A multicopter's satellite antenna with compass must stand clear of its power leads, on a short mast above one arm. Design the piece that joins mast and arm.

- Arm: a level carbon tube, 35 mm outside, highly stressed, so no holes in it.
- Mast: a 6 mm aluminium rod, upright, 66 mm long, its foot 22 mm above the arm's axis. It should pull out for transport or repair.
- Antenna: 40 g on top of the rod; a careless hand may push it sideways with 20 N.
- Free length on the arm: from the canopy's edge, which crosses at a slant, 187 mm from the aircraft's centre at the arm's axis and 193 mm at one side, to a folding joint at 260 mm. That joint is wider than the arm and is glued on after this piece. The mast stands at 200 mm.
- The antenna is turned to face forward at assembly.
- Nothing magnetic in this piece.
- Spray and vibration. One per aircraft, 200 a year.

No holes in the arm means a grip by friction. I use a slit ring in 6061-T6, which doesn't disturb a compass, milled from a slab: at 200 a year that needs no tooling. It is anodised, since bare aluminium on carbon corrodes in the spray.

The ring has a 3 mm wall round the 35 mm tube and is 12 mm wide, from 194 to 206 mm out, so it just clears the canopy's slanting edge. Below, a 3 mm slit runs through a 16 mm lug, and an M3 screw draws it shut. Chamfered edges in the bore spare the carbon. The ring slides on over the arm's open end, before the folding joint is glued there.

Above, a boss reaches 36 mm from the arm's axis. A 6.1 mm hole goes down 14 mm into it and ends at 22 mm, where the mast's foot stands. That depth holds the rod upright: 20 N at the antenna makes about 1.2 N m at the boss's mouth.

An M3 set screw from the side fixes the rod, so the antenna can be turned first and pulled out later. Both screws are of austenitic stainless steel, as plain steel would rust and disturb the compass, and have a thread-locking patch against vibration.

The part in build123d (millimetres):

```python
"""Mast clamp. The origin lies on the arm's axis, 200 mm from the aircraft's centre; z runs along the arm and y points up."""

from collections import namedtuple
from build123d import *

ARM_D = 35
LUG_W = 16
SLIT = 3
MAST_D = 6
MAST_FOOT = 22
MAST_CLAMP_T, MAST_BOSS = 12, 36
PITCH = {3: 0.5, 4: 0.7, 5: 0.8, 6: 1, 8: 1.25}
CLEAR = {3: 3.4, 4: 4.5, 5: 5.5, 6: 6.4}
X = (1, 0, 0)
Y = (0, 1, 0)
BACK = (-1, 0, 0)
FRONT = (0, -1, 0)
ON = (Align.CENTER, Align.CENTER, Align.MIN)
CUT = Mode.SUBTRACT
Bore = namedtuple("Bore", "at along d depth kind", defaults=["drill"])


def pinch(x, y, z, d, along=Y):
    """The holes of a pinch screw across a slit lug: clear in the first jaw, tapped in the second."""
    at, way = Vector(x, y, z), Vector(along)
    return [Bore(tuple(at - way * LUG_W / 2), along, CLEAR[d], LUG_W / 2), Bore(tuple(at + way * SLIT / 2), along, d, (LUG_W - SLIT) / 2, "tap through")]


MAST_PINCH = -ARM_D / 2 - 7
MAST_CLAMP_HOLES = [Bore((0, MAST_BOSS, 0), FRONT, MAST_D + 0.1, MAST_BOSS - MAST_FOOT), Bore((LUG_W / 2, MAST_BOSS - 6, 0), BACK, 3, LUG_W / 2, "tap through")] + pinch(0, MAST_PINCH, 0, 3, X)


def rod(at, along, d, length, mode=Mode.ADD):
    with Locations(Plane(at, z_dir=along)):
        Cylinder(d / 2, length, align=ON, mode=mode)


def lead_in(at, along, d, size=0.5):
    with Locations(Plane(at, z_dir=along)):
        Cone(d / 2 + size, d / 2, size, align=ON, mode=CUT)


def drill(holes):
    for h in holes:
        rod(h.at, h.along, h.d, h.depth, CUT)
        if h.kind == "tap":
            rod(h.at, h.along, h.d - PITCH[h.d], h.depth + 3 * PITCH[h.d], CUT)


def blend(sketch, radius, where):
    """Rounds those corners of a sketch whose place passes the test."""
    fillet([v for v in sketch.vertices() if where(v.X, v.Y)], radius)


def ring_clamp(d, thick, boss, lug):
    """A slit ring round a tube along z, with a boss and a pinch lug that reach to those two y."""
    with BuildPart() as clamp:
        with BuildSketch() as plan:
            Circle(d / 2 + 3)
            with Locations((0, (boss + lug) / 2)):
                Rectangle(LUG_W, abs(boss - lug))
            blend(plan, 3.2, lambda x, y: abs(abs(x) - LUG_W / 2) < 0.01 and abs(y) < d / 2 + 3)
            Circle(d / 2, mode=CUT)
            with Locations((0, lug)):
                Rectangle(SLIT, 2 * abs(lug), mode=CUT)
        extrude(amount=thick / 2, both=True)
        for way in (1, -1):
            lead_in((0, 0, way * thick / 2), (0, 0, -way), d)
    return clamp.part


ring = ring_clamp(ARM_D, MAST_CLAMP_T, MAST_BOSS, MAST_PINCH - 4)
with BuildPart() as clamp:
    add(ring)
    drill(MAST_CLAMP_HOLES)

result = clamp.part
```
